Two folded sheet jaws of a spring clip turn on this pin. The outer jaw measures 8.4 mm over its ears and the inner one 7.3 mm; all four ears are 0.46 mm thick with 1.75 mm holes, and a spring coil of 5.7 mm bore lies loosely round the pin. Thick work held at the rear teeth puts up to about 36 N across the pin, the inner jaw must keep turning freely after fastening, fingers touch both ends, and 120,000 are needed a year for a stand used around flux.

Load is no issue: 36 N shared by two ends of a 1.6 mm shank is 18 N each. The far end is the weaker, as its 1 mm hollow reaches past the plane where the jaws shear it and leaves 1.2 mm²: 18 / 1.2 = 15 MPa. What matters is fastening it without pinching the jaws.

I head it from soft C10C wire and nickel-plate it. The head is 2.7 mm across and only 0.5 mm high, with a rounded edge for the fingers. The shank has 0.15 mm of play in the holes.

The far end is hollow, 1 mm across and 0.6 mm deep into the shank, so a light blow flares it and the slender shank doesn't buckle. The flare is 2.5 mm across, which covers the 1.75 mm hole, and 0.3 mm high. Head and flare stand 8.4 mm apart, just the width over the outer ears, so these aren't drawn in and the inner jaw stays free.

CAD program (FreeCAD, mm):

```python
"""Rivet."""

import FreeCAD as App
import Part
from FreeCAD import Vector

FIXED_HALF = 4.2
RIVET_D = 1.6
RIVET_HEAD_D = 2.7
RIVET_HEAD_H = 0.5
FLARE_D, FLARE_H, HOLLOW_D, HOLLOW_DEPTH = 2.5, 0.3, 1, 0.6  # flared end


def edges_at(shape, z):
    return [e for e in shape.Edges if abs(e.CenterOfMass.z - z) < 1e-4]


top = FIXED_HALF + RIVET_HEAD_H
bottom = -FIXED_HALF - FLARE_H

shank = Part.makeCylinder(RIVET_D / 2, 2 * FIXED_HALF, Vector(0, 0, -FIXED_HALF))
head = Part.makeCylinder(RIVET_HEAD_D / 2, RIVET_HEAD_H, Vector(0, 0, FIXED_HALF))
flare = Part.makeCylinder(FLARE_D / 2, FLARE_H, Vector(0, 0, bottom))
hollow = Part.makeCylinder(HOLLOW_D / 2, HOLLOW_DEPTH + FLARE_H, Vector(0, 0, bottom))

rivet = shank.multiFuse([head, flare]).cut(hollow).removeSplitter()
rivet = rivet.makeFillet(0.6 * RIVET_HEAD_H, edges_at(rivet, top))
rivet = rivet.makeFillet(FLARE_H / 2, edges_at(rivet, bottom))

result = rivet
Part.show(result)
```
